- Four of these link a relay's power stage to the control board above it, so 400,000 are needed a year.
- Lower end: reflow soldered to a flat copper pad, the datum (z = 0). It must stand upright unaided until the solder sets.
- Room at the foot: the nearest soldered strip lies 1.3 mm from the pin's axis.
- Upper end: enters a 1.3 mm plated hole. The board is 1 mm thick with its underside at z = 2.67. It is lowered blind over all four pins and soldered from above.
- Epoxy later fills the space to z = 7.07 and must cover the pin.
- Current: pulses under 50 mA.

Standing up through reflow calls for a broad foot, and finding a hole blind calls for a point. Cold heading forms both on brass wire in one blow, and a tin coat makes both ends easy to solder.

The head is 2.2 mm across and 0.4 mm thick. Its 1.1 mm radius leaves 0.2 mm to the nearest strip. The 1 mm shank has 0.15 mm of clearance all round in the board's hole, for solder and for small errors between the four pins.

The pin is 5 mm tall, so it stands 1.33 mm above the board's top at z = 3.67. The last 0.6 mm tapers to 0.55 mm. The taper starts 0.73 mm above the board, so the full diameter fills the hole and carries the solder fillet. The epoxy still covers the tip by 2 mm.

The model, in CadQuery:

```python
"""Signal pin. It stands on its head for soldering, and its point finds the board's hole."""

import cadquery as cq

PIN_D, PIN_H, PIN_POINT, PIN_HEAD_D, PIN_HEAD_T = 1, 5, 0.6, 2.2, 0.4


def pin_profile():
    r, head_r = PIN_D / 2, PIN_HEAD_D / 2
    return [(0, 0), (head_r, 0), (head_r, PIN_HEAD_T), (r, PIN_HEAD_T), (r, PIN_H - PIN_POINT), (0.55 * r, PIN_H), (0, PIN_H)]


result = cq.Workplane("XZ").polyline(pin_profile()).close().revolve(360, (0, 0), (0, 1))
```
